An 18650 cell lies lengthwise in an open holder, inside a printed cradle. This part keeps it down when the robot is hit, dropped or turned over, and comes off for a cell change.

x is measured from the robot's centreline, y rearward from its axle, z from the cradle's top.

- Cell: 18.4 in diameter, from y −10.4 to 54.6, its top at z −0.3.
- Cradle walls: x 10.8 to 15.4 on both sides, cut away from y 19 to 39.
- M2 threads, open upward: x ±11.6 at y −16.65, and x ±14.3 at y 61.
- Obstacles that rise above the cradle: a 7 mm post at (−18.8, 10); webs outside x ±15.4 from y 44.8 to 56.2; a web outside x 17.9 near y −13.
- Two leads rise behind the holder, at x ±6.5, y 64 to 66.
- Load: 13 N upward from the cell, at either end.
- Storage at 60 °C; 30 a year.

Holding only one end would let the other spring up, so I use one flat frame, screwed down at all four threads.

A plate 30 long covers the front 20 of the cell. A bridge 7 wide crosses its far end and overlaps it by 4.6. Strips 4.6 wide, on the cradle walls, join the two. Behind the bridge the frame is open, so the leads rise freely.

The frame is 35.2 wide at the front and narrows to 30 before the post at y 10, which also clears the rear webs.

The bridge spans 20.8 between the strips. At 2.4 thick, 13 N gives 13 × 20.8 / 4 / 6.7 = 10 MPa, well within PETG, which also stands the heat. The cell can rise only 0.3 before it meets the frame.

It prints flat without supports, its layers lying along the bridge and strips.

CAD program (build123d, mm):

```python
"""Cell clip. A frame on the cradle, in the robot's x and y: a plate over the cell's front, a strip on each wall and a bridge over its far end."""

from build123d import *

SIDES = (1, -1)
M2_CLEAR = 2.4
INSERT_BOSS_D = 7
CELL_Y = 25.5
HOLDER_L = 77
CRADLE_PLAY = 0.3
CRADLE_FRONT_Y = -20
CLIP_X, CLIP_L, CLIP_T, CLIP_SCREW_X, CLIP_SHOULDER_Y = 17.6, 30, 2.4, 11.6, 3
STRIP_FROM, STRIP_TO = 10.4, 15
BRIDGE_Y, BRIDGE_W, TAIL_SCREW_X, TAIL_SCREW_Y = 50, 7, 14.3, 61  # holds the cell's far end down
CLIP_SCREW_Y = (CRADLE_FRONT_Y + CELL_Y - HOLDER_L / 2 - CRADLE_PLAY) / 2
TAIL_SCREWS = [(side * TAIL_SCREW_X, TAIL_SCREW_Y) for side in SIDES]
CLIP_SCREWS = [(side * CLIP_SCREW_X, CLIP_SCREW_Y) for side in SIDES] + TAIL_SCREWS

window_y = CRADLE_FRONT_Y + CLIP_L
with BuildPart() as clip:
    with BuildSketch() as plan:
        with Locations((0, CRADLE_FRONT_Y)):
            Rectangle(2 * CLIP_X, CLIP_SHOULDER_Y + CLIP_X - STRIP_TO - CRADLE_FRONT_Y, align=(Align.CENTER, Align.MIN))
            fillet(plan.vertices().group_by(Axis.Y)[0], 2)
            chamfer(plan.vertices().group_by(Axis.Y)[-1], CLIP_X - STRIP_TO)
            Rectangle(2 * STRIP_TO, TAIL_SCREW_Y - CRADLE_FRONT_Y, align=(Align.CENTER, Align.MIN))
        with Locations(*TAIL_SCREWS):
            Circle(INSERT_BOSS_D / 2)
        for y, length in ((window_y, BRIDGE_Y - window_y), (BRIDGE_Y + BRIDGE_W, CLIP_L)):
            with Locations((0, y)):
                RectangleRounded(2 * STRIP_FROM, length, 2, align=(Align.CENTER, Align.MIN), mode=Mode.SUBTRACT)
    extrude(amount=CLIP_T)
    with Locations(*CLIP_SCREWS):
        Hole(M2_CLEAR / 2)

result = clip.part
```
